The arms of a toy robot are bent at the elbow for good. One piece makes that corner, and it also serves as a stay in the head.

Requirements, measured from the corner hole on an 8.0 mm grid:
- Arm: pins at 8 and 16 mm up join it to the upper arm. Pins at 8 and 24 mm forward carry the wrist.
- Head: pins at the corner, at 8 and 16 mm along one leg and at 32 mm along the other.
- All pins are parallel, 4.8 mm for 4.9 mm holes, with 5.8 mm collars that sink 0.8 mm into either face. Ribs 4.95 mm across press in the middle of the hole and take up the play. A 5.3 mm lip at the pin's tip snaps out in the last 0.8 mm before the far face and needs room there.
- Neighbours fill the next 8 mm cells on both faces.
- A child poses the arm by pulling on the hand. The shoulder slips at about 55 N mm, so posing loads the corner no more than that.
- The angle must not sag or rattle.
- 400,000 a year.

Two separate beams pinned at the corner would turn on one pin, so the right angle is moulded in one piece. The longest distances asked for are 32 and 16 mm, which gives legs of five and three holes with the corner hole shared.

The legs are 7.4 mm wide and 7.8 mm thick, which keeps them inside their grid cells. At a hole the section modulus is about 47 mm³, so 55 N mm makes little more than 1 MPa. ABS has plenty in hand and stays true to size.

Every hole runs the same way, so the mould needs only two plates and no slides. Pockets 3.2 mm deep from both faces core the spaces between holes and stop sink marks. Both faces have 5.9 mm counterbores and the draft starts at the middle plane, so the same piece serves both arms.

The part in build123d (millimetres):

```python
"""L beam."""

import math
from functools import cache
from build123d import *

GRID = 8.0
BEAM_W = 7.4
BEAM_T = 7.8
HOLE_D, SEAT_D, SEAT_H = 4.9, 5.9, 0.8  # pin hole and its counterbore; the standard's is 6.2 and leaves a thinner wall
LAND, FLARE = 5.4, 0.04  # the straight middle of a hole, which grips, and how much its ends widen for draft
CROSS_D, CROSS_WEB, CROSS_LAND = 4.78, 1.83, 2.0  # cross hole; only its land is straight, the rest is drafted and lets the axle slide
END_PLAY = 0.1  # what a piece falls short of its grid cell
DRAFT = 0.7
POCKET_W, POCKET_H, POCKET_RING = 5.2, 3.2, 7.1  # coring between the holes of a beam


def polar(radius, degrees):
    return radius * math.cos(math.radians(degrees)), radius * math.sin(math.radians(degrees))


def turned(profile, axis=Axis.Z):
    """A body of revolution from (radius, place along the axis) corners."""
    with BuildPart() as body:
        with BuildSketch(Plane.XZ):
            Polygon(*(p if axis == Axis.Z else p[::-1] for p in profile), align=None)
        revolve(axis=axis)
    return body.part


def cross(across, web, stretch=0):
    with BuildSketch() as outline:
        Rectangle(across + 1 + stretch, web)
        Rectangle(web + stretch, across + 1)
        if stretch:
            SlotCenterToCenter(stretch, across, mode=Mode.INTERSECT)
        else:
            Circle(across / 2, mode=Mode.INTERSECT)
    return outline.sketch


@cache
def cross_hole(below=GRID / 2 + END_PLAY, above=GRID / 2 + END_PLAY, land=CROSS_LAND):
    """Along z, so far below and above the middle of its land."""
    with BuildPart() as hole:
        for z in sorted({-below, -min(below, land / 2), land / 2, above}):
            wider = 2 * max(abs(z) - land / 2, 0) * math.tan(math.radians(DRAFT))
            with BuildSketch(Plane.XY.offset(z)):
                add(cross(CROSS_D + wider, CROSS_WEB + wider))
        loft(ruled=True)
    return hole.part


@cache
def pin_hole(both_ends=True):
    """Along z through one grid cell, counterbored at +z and, if both_ends, at -z."""
    r, seat, end = HOLE_D / 2, BEAM_T / 2 - SEAT_H, GRID / 2 + END_PLAY
    half = [(r, LAND / 2), (r + FLARE / 2, seat), (SEAT_D / 2, seat), (SEAT_D / 2 + FLARE, end), (0, end)]
    return turned(([(x, -z) for x, z in half[::-1]] if both_ends else [(0, -end), (r, -end)]) + half)


def coring(spots):
    """The waisted pockets between neighbouring holes."""
    with BuildSketch() as pockets:
        for k, a in enumerate(spots):
            for b in spots[:k]:
                if abs(math.dist(a, b) - GRID) < 0.01:
                    with Locations(((a[0] + b[0]) / 2, (a[1] + b[1]) / 2)):
                        Rectangle(GRID - POCKET_W / 2, POCKET_W, rotation=math.degrees(math.atan2(b[1] - a[1], b[0] - a[0])))
        with Locations(*spots):
            Circle(POCKET_RING / 2, mode=Mode.SUBTRACT)
    return pockets.sketch


def row(kinds, start=(0, 0), angle=0):
    """Holes on the grid, one a letter: o takes a pin, + a cross axle."""
    return [((round(start[0] + polar(k * GRID, angle)[0], 6), round(start[1] + polar(k * GRID, angle)[1], 6)), kind) for k, kind in enumerate(kinds)]


def beam(*rows, thick=BEAM_T):
    """A beam of one or more rows of holes along z, drafted from its middle plane."""
    holes = dict(hole for holes in rows for hole in holes)
    with BuildPart() as part:
        with BuildSketch():
            for holes_in_row in rows:
                a, b = Vector(holes_in_row[0][0]), Vector(holes_in_row[-1][0])
                SlotCenterPoint((a + b) / 2, b, BEAM_W)
        extrude(amount=thick / 2, taper=DRAFT)
        if thick == BEAM_T:
            extrude(Pos(0, 0, thick / 2) * coring(list(holes)), -POCKET_H, taper=DRAFT, mode=Mode.SUBTRACT)
        mirror(about=Plane.XY)
        for kind, hole in (("o", pin_hole()), ("+", cross_hole())):
            if spots := [spot for spot in holes if holes[spot] == kind]:
                with Locations(*spots):
                    add(hole, mode=Mode.SUBTRACT)
    return part.part


result = beam(row('o' * 5), row('ooo', angle=90))
```
